The driven wheels of a rail carriage run in pairs on a 38 mm tube, one on each flank. Your part is the core of such a wheel; a TPU tyre is moulded on it, 48 mm across, and must never slip or peel.

Datum: the axle's collar, against which the hub is clamped; distances run towards the rail's middle plane, 27 mm away. The axle is 14.96 mm thick and 10.5 mm long, with a 5 mm key that stands 9.5 mm from the axis. An M6 screw and an 18 mm washer hold the hub on. From 0 to 1.5 mm the hub turns inside a 32 mm bearing bore. Flat hangers pass in the middle plane, so stay 10 mm clear of it.

The tube's centre is 30 mm from the axis. It pushes on the tread at 57 degrees from its crown, with about 420 N. The torque is 1.4 N m. We use 1,200 a year.

The slanting push shapes the hub. Its front is a cone from 24 to 45 mm across, whose face lies within about 3 degrees of square to the tube's force. The tyre is therefore squeezed against metal and hardly sheared, and is nearly 5 mm thick where it bears.

To hold the tyre, six 3 mm holes run through the cone on a 31 mm circle, countersunk to 5 mm at the back. TPU flows in and forms rivets. The torque puts 1.4 / 0.0155 / 6 = 15 N on each, about 2 MPa.

The hub is turned from 6061-T6, light and rustproof, with cone and bore cut in one chucking so that the tread runs true. It is 14 mm long, which leaves 13 mm to the middle plane. A boss of 24 mm enters the bearing bore and meets the collar. A 19 mm recess, 3 mm deep, sinks the washer, so the screw's head stays clear of the hangers. The 5 mm keyway is broached.

The model, in CadQuery:

```python
"""Wheel hub. The tyre flows through six countersunk holes, which rivet it on and take its torque.

z is the distance from the rail's middle plane: the hub's front is at z = 13, and it meets the axle's collar, the brief's datum, at z = 27.
"""

import cadquery as cq

WHEEL_Y = 13
WHEEL_BACK = 24.5
HUB_NOSE, HUB_D, HUB_CONE, HUB_SEAT, HUB_END, HUB_RECESS = 24, 45, (17, 23), 16, 27, 19
ANCHORS, ANCHOR_D, ANCHOR_HEAD, ANCHOR_PCD = 6, 3, 5, 31
SHAFT_D = 15
KEY_W = 5
KEYWAY_R = 9.8
BREAK = 0.5  # lead-in chamfer

HUB_FACE = [(HUB_NOSE / 2, WHEEL_Y), (HUB_NOSE / 2, HUB_CONE[0]), (HUB_D / 2, HUB_CONE[1]), (HUB_D / 2, WHEEL_BACK)]

bore = SHAFT_D / 2
hub = (
    cq.Workplane("XZ")
    .polyline([
        *HUB_FACE,
        (HUB_NOSE / 2, WHEEL_BACK),
        (HUB_NOSE / 2, HUB_END),
        (bore + BREAK, HUB_END),
        (bore, HUB_END - BREAK),
        (bore, HUB_SEAT),
        (HUB_RECESS / 2, HUB_SEAT),
        (HUB_RECESS / 2, WHEEL_Y),
    ])
    .close()
    .revolve(360, (0, 0, 0), (0, 1, 0))
)
keyway = cq.Workplane("XY", origin=(0, 0, WHEEL_Y)).box(KEYWAY_R, KEY_W, HUB_END - WHEEL_Y, centered=(False, True, False))
hub = (
    hub.cut(keyway)
    .copyWorkplane(cq.Workplane("XY", origin=(0, 0, WHEEL_BACK)))
    .polarArray(ANCHOR_PCD / 2, 180 / ANCHORS, 360, ANCHORS)
    .cskHole(ANCHOR_D, ANCHOR_HEAD, 90)
)

result = hub
```
